- Closes the end of a drone's boom, shows a light there and shields the motor leads that turn into the tube.
- Datum: centre of the boom's end face; x across, y outward, z up.
- Boom: 26 mm across flats.
- Motor clamps above and below leave a slot 8.4 mm high, centred on z 0, back to y -6.4. Their M3 screws pass at x ±16, y -3.2.
- Wire divider: two lips lie on the end face, 25 mm wide overall, 1 thick and 4 high. They must be kept there.
- Leads: three of 2.5 mm come over the end from above and three from below.
- Light board: 9 x 19 x 1 mm, upright and facing outward, with a three-core lead from the tube. In front of it goes a diffuser, 4 x 17 x 1.5 mm.
- Airflow of 100 km/h, dust, vibration.
- 400 a year.

The clamp screws are there already, so the cover uses them. A band 8 mm high wraps the boom's end, and its two legs lie in the slot between the clamps with a 3.4 mm hole for each screw. It needs no fastener of its own.

In the middle the band grows into a shield 21.5 mm high that narrows outward to a 10 mm face. Behind it a channel 9.5 mm wide is open above and below. Three leads side by side take 7.5 mm of that.

The light board seats at the channel's outer wall and is glued there. A recess 1.3 mm deep clears the parts on its face, and a window of 4.3 x 17.3 mm takes the diffuser, glued in. A shallow pocket at the back closes over the divider's lips and keeps them at the tube's end, with 0.2 mm of play.

The screw holes run square to the pockets, so a mould would need sliding cores. That is costly at 400 a year, so I print it in PA12.

The part in FreeCAD (millimetres):

```python
"""Light cover. The origin is on the boom's axis, 21.2 inside its end face: y here is 21.2 more than from that face."""

import FreeCAD as App
import Part
from FreeCAD import Vector

M3_FREE = 3.4
PRINT_PLAY = 0.5
GLUE_PLAY = 0.3
TUBE = 26
SEAT_PLAY = 0.1  # added to the boom's width across flats
SEAT = TUBE + SEAT_PLAY
LIP = (TUBE - 1, 1, 4)  # over both lips of a boom's separator: wide, thick, high
CLAMP_SCREW, CLAMP_BOSS = (16, 18), 3.2
CLAMP_X, CLAMP_Y = CLAMP_SCREW[0] + CLAMP_BOSS, CLAMP_SCREW[1] + CLAMP_BOSS
CRADLE_Y = CLAMP_SCREW[1] - CLAMP_BOSS
BAND_H, BAND_PLAY, SHIELD_H, SHIELD_Y = 8, 0.2, 21.5, 29
LIGHT_BOARD = (9, 19, 1)
LIGHT_Y = 25
DIFFUSER = (4, 17, 1.5)


def mirrored(half):
    """A closed outline from its half at positive x."""
    return [*half, *[(-x, y) for x, y in reversed(half)], half[0]]


def plate(half, height):
    """A plate from half its outline in x and y, with z = 0 at mid-height."""
    wire = Part.makePolygon([Vector(x, y, -height / 2) for x, y in mirrored(half)])
    return Part.Face(wire).extrude(Vector(0, 0, height))


def round_corners(solid, corners, radius):
    """Round a plate's upright edges at corners (x, y), on both sides."""
    edges = [
        e for e in solid.Edges
        if any(abs(abs(e.CenterOfMass.x) - x) < 0.01 and abs(e.CenterOfMass.y - y) < 0.01 for x, y in corners)
    ]
    return solid.makeFillet(radius, edges)


def box(wide, deep, high, y):
    """A box centred in x and z, from y upward."""
    return Part.makeBox(wide, deep, high, Vector(-wide / 2, y, -high / 2))


back, wide, high, thick = CLAMP_Y + BAND_PLAY, *LIGHT_BOARD
eye = SEAT / 2 + 0.15
side = CLAMP_X + 0.2
roof = [(side, back + 1.6), (14, back + 1.6), (5, SHIELD_Y)]

band = plate([(eye, back), (eye, CRADLE_Y), (side, CRADLE_Y), *roof], BAND_H)
band = round_corners(band, [(eye, CRADLE_Y)], 0.8)
band = round_corners(band, [(side, CRADLE_Y), roof[0]], 1.5)

shield = plate([(14, back), *roof[1:]], SHIELD_H)
front = mirrored([(8, -SHIELD_H / 2), (14, -BAND_H / 2), (14, BAND_H / 2), (8, SHIELD_H / 2)])
front = Part.Face(Part.makePolygon([Vector(x, 0, z) for x, z in front]))
shield = shield.common(front.extrude(Vector(0, SHIELD_Y, 0)))

cover = band.fuse(shield).removeSplitter()

for x in (CLAMP_SCREW[0], -CLAMP_SCREW[0]):
    cover = cover.cut(Part.makeCylinder(M3_FREE / 2, SHIELD_H, Vector(x, CLAMP_SCREW[1], -SHIELD_H / 2)))

# wire channel, and the board's seat
cover = cover.cut(box(wide + PRINT_PLAY, 10, SHIELD_H, LIGHT_Y + thick - 10))
cover = cover.cut(box(wide - 1.4, 1.3, high - 1, LIGHT_Y + thick))

# pocket for the separator's lips
cover = cover.cut(box(LIP[0] + PRINT_PLAY, 2 * LIP[1], LIP[2] + PRINT_PLAY, back - LIP[1]))

diffuser = box(DIFFUSER[0] + GLUE_PLAY, SHIELD_Y - LIGHT_Y, DIFFUSER[1] + GLUE_PLAY, LIGHT_Y)
diffuser = diffuser.makeFillet(1.1, [e for e in diffuser.Edges if e.BoundBox.YLength > 1])
cover = cover.cut(diffuser)

result = cover.removeSplitter()
Part.show(result)
```
